Once a year we need the floor of a rover's equipment bay, which carries a docking coupling loaded with 600 N down or rearward and cools a 90 W braking resistor in dusty open air. From the coupling's axis, x rearward, in mm: its 92 can passes up through the floor, with six M4 on a 130 circle from 30°; frame screws (M3) are at x -64 and 74, y ±52.8, and the bay cover, x -75 to 119 and y ±100, has M3 at x -69.5 and 113.5, y ±94.5. M3 fixings hold the resistor at x -57 and -27, y 77, and a thermostat at x -16 and 8, y 86; M2.5 screws hold a sensor at (59, ±16) and cable clips at (57, ±88), a cross seal lands at x 78 to 84, and grit must fall out behind it.

The coupling's pull sets the thickness. Of 600 N, each front frame screw takes 161 N, because the coupling sits nearer to them. Bending a strip as wide as it is long gives 6 x 161 / 3.04² = 105 MPa, well below the yield of 6061-T6.

So the floor is a 3.04 mm plate of 194 x 200 mm, the cover's own outline. It weighs about 230 g, conducts the resistor's heat outward and lies in the open air. In still air, at some 10 W/m²K, its underside of 0.028 m² sheds only about 0.3 W/K, so it takes 90 W for minutes, not steadily. For 50 K its own 230 g take up only 10 kJ, which is 2 minutes of 90 W; the 1.1 kg aluminium coupling, bolted flat to it, takes up some 17 kJ more, so that it is 50 K warmer after 5.5 minutes. From 20 °C the thermostat then opens, at 70 °C, and stops the rover: a longer descent at 90 W must be broken by halts to cool.

A 92.6 mm hole passes the can. The resistor and thermostat get 4.2 mm holes for clinch nuts, since the plate is thin for M3 threads; the sensor and clips, which weigh only grams, get M2.5 threads straight in the plate.

Behind the cross seal I cut an 88 mm wide notch and two slots of 20 x 26 mm, so grit falls through. The plate is laser-cut, then drilled and tapped in a jig, tumbled and anodised.

CAD program (CadQuery, mm):

```python
"""Belly plate. The bay's floor, and in the open air the braking resistor's heat sink. Behind the cross seal it is open, so that grit falls out.

x counts from a point 130 ahead of the coupling's axis, and z up from the underside.
"""

import math
import cadquery as cq


def polar(radius, angle):
    return radius * math.cos(math.radians(angle)), radius * math.sin(math.radians(angle))


def bolt_circle(diameter, count, first=0):
    return [polar(diameter / 2, first + 360 * k / count) for k in range(count)]


def both_sides(*spots):
    return [(x, side * y) for x, y in spots for side in SIDES]


SIDES = (-1, 1)
CLEAR = {3: 3.4, 4: 4.5}
CLINCH_HOLE = 4.2
DRIVE_FACE = 56
FRAME_T = 6.35
FRAME_MID = DRIVE_FACE - FRAME_T / 2
BELLY_SCREWS_X = (66, 204)
BELLY_T, BELLY_NOTCH, BELLY_DRAIN = 3.04, (220, 44), (218, 238, 62, 88)  # x, half width; x0, x1, y0, y1
READ_HEAD_X = 189
READ_HEAD_SCREWS = both_sides((0, 16))
BAY_FRONT = 55
BAY_END = 249
BAY_Y = 100
BAY_SCREWS = both_sides((BAY_FRONT + 5.5, BAY_Y - 5.5), (BAY_END - 5.5, BAY_Y - 5.5))
CLIP_AT = (196, 88)
CLIP_EAR = 9
COUPLING_X = 130
COUPLING_CAN = (92, 18)
COUPLING_BOLTS = bolt_circle(130, 6, 30)
RESISTOR_AT = (88, 77)
RESISTOR_SCREWS = bolt_circle(30, 2)
THERMOSTAT_AT = (126, 86)
THERMOSTAT_SCREWS = bolt_circle(24, 2)


def panel(x0, x1, y0, y1, radius):
    return (
        cq.Workplane("XY")
        .box(x1 - x0, y1 - y0, BELLY_T, centered=False)
        .edges("|Z")
        .fillet(radius)
        .translate((x0, y0, 0))
    )


def at_spots(centre, spots):
    return [(centre[0] + x, centre[1] + y) for x, y in spots]


def on_longerons(xs):
    return both_sides(*[(x, FRAME_MID) for x in xs])


BELLY_UNIT_SCREWS = at_spots(RESISTOR_AT, RESISTOR_SCREWS) + at_spots(THERMOSTAT_AT, THERMOSTAT_SCREWS)
BELLY_HOLES = at_spots((READ_HEAD_X, 0), READ_HEAD_SCREWS) + both_sides((CLIP_AT[0] - CLIP_EAR, CLIP_AT[1]))

notch = panel(BELLY_NOTCH[0], 2 * BAY_END, -BELLY_NOTCH[1], BELLY_NOTCH[1], 6)
drain = panel(*BELLY_DRAIN, 6)

plate = (
    panel(BAY_FRONT, BAY_END, -BAY_Y, BAY_Y, 3)
    .faces(">Z")
    .workplane(origin=(0, 0, 0))
    .pushPoints([(COUPLING_X, 0)])
    .hole(COUPLING_CAN[0] + 0.6)
    .pushPoints(at_spots((COUPLING_X, 0), COUPLING_BOLTS))
    .hole(CLEAR[4])
    .pushPoints(on_longerons(BELLY_SCREWS_X) + BAY_SCREWS)
    .hole(CLEAR[3])
    .pushPoints(BELLY_UNIT_SCREWS)
    .hole(CLINCH_HOLE)
    .pushPoints(BELLY_HOLES)
    .hole(2.5)
    .cut(notch)
    .cut(drain)
    .cut(drain.mirror("XZ"))
)

result = plate
```
